- Four of these join a cylinder block to the head plate above it. Two also guide a sliding piston plate.
- Datum: the block's top face.
- Block: seat 8 across and 5 deep, with an M5 thread 12 deep below it.
- Head plate: underside at 89, with a seat 8.05 across and 2 deep. An M4 screw comes down through it and reaches 4.5 past the seat's floor.
- Guide bush: bore 8.05, length 10, PTFE-lined; it travels between 3 and 77 above the datum.
- Load: 350 N of tension, a quarter of the piston drive's peak.
- It must be possible to tighten the post in the block without marking the running surface.
- 600 a year; indoor lab air.

Length follows from the two seats: 5 + 89 + 2 = 96 between shoulders. The post is turned from 303 stainless and then ground to 7.98, because the same surface locates it in both seats and runs in the bush. All four are alike, so any post can serve as a guide.

The lower end has an M5 stud 10 long. A relief of 3.9 behind the thread lets the shoulder stand on the seat's floor. That relief is the weakest section: 350 N on 11.9 mm² is 29 MPa, before tightening. The upper end is tapped M4, 6 deep.

For tightening, a 3 mm cross hole takes a bar. Its centre is 85.5 above the shoulder, which puts its lower edge 2 mm above the bush's highest point, so in use the lining never runs over it. Both ends are chamfered by 0.5 to enter their seats.

The part in build123d (millimetres):

```python
"""Post. Origin on the shoulder that stands on the floor of its seat in the block."""

from build123d import *

UP = (0, 0, 1)
BACK = (0, 1, 0)
RIGHT = (1, 0, 0)
HANGING = (Align.CENTER, Align.CENTER, Align.MAX)
PITCH = {2.5: 0.45, 3: 0.5, 4: 0.7, 5: 0.8, 6: 1, 8: 1.25}
M5_RELIEF = 2
BUFFER_L = 8
BLOCK_Z = 305
BLOCK_H = 76
P_DOWN = 20
P_UP = 44
SEAL_PLATE_T = 3
RAM_T = 10
RETAINER_T = 4
BLOCK_TOP = BLOCK_Z + BLOCK_H
RAM_Z = BLOCK_TOP + SEAL_PLATE_T + P_DOWN
HEAD_PLATE_Z = RAM_Z + RAM_T + RETAINER_T + P_UP + BUFFER_L
POST_D = 8
POST_SEAT = 2
POST_STUD = 10
POST_TAP = 6
POST_PILOT, POST_PLAY = 5, 0.02  # the ground shank stands in a bored seat of the block
POST_L = HEAD_PLATE_Z - BLOCK_TOP + POST_PILOT + POST_SEAT
TOMMY_D, TOMMY_Z = 3, POST_L - 10.5  # the cross hole that a post is tightened by, above its bush's travel


def on(spots, level, facing=UP):
    """Places on a face, their z pointing out of it. Spots are (x, y) on a top or bottom, (x, z) on a front or back, (y, z) on a side."""
    axis = [abs(k) for k in facing].index(1)
    return [Plane((*spot[:axis], level, *spot[axis:]), x_dir=BACK if axis == 0 else RIGHT, z_dir=facing).location for spot in spots]


def drilled(places, d, depth):
    with Locations(*places):
        Cylinder(d / 2, depth, align=HANGING, mode=Mode.SUBTRACT)


def tapped(places, size, depth, blind=True):
    drilled(places, size, depth)
    if blind:
        drilled(places, size - PITCH[size], depth + 2 * PITCH[size])


def turned(*outline):
    """A body of revolution about z from its (radius, z) corners."""
    with BuildSketch(Plane.XZ) as section:
        Polygon(*outline, align=None)
    revolve(section.sketch, Axis.Z)


def post_blank():
    r = (POST_D - POST_PLAY) / 2
    with BuildPart() as post:
        turned((0, -POST_STUD), (1.9, -POST_STUD), (2.5, 0.6 - POST_STUD), (2.5, -M5_RELIEF), (1.95, -M5_RELIEF), (1.95, 0), (r - 0.5, 0), (r, 0.5),
               (r, POST_L - 0.5), (r - 0.5, POST_L), (0, POST_L))
        tapped(on([(0, 0)], POST_L), 4, POST_TAP)
    return post.part


with BuildPart() as post:
    add(post_blank())
    drilled(on([(0, TOMMY_Z)], POST_D / 2, RIGHT), TOMMY_D, POST_D)

result = post.part
```
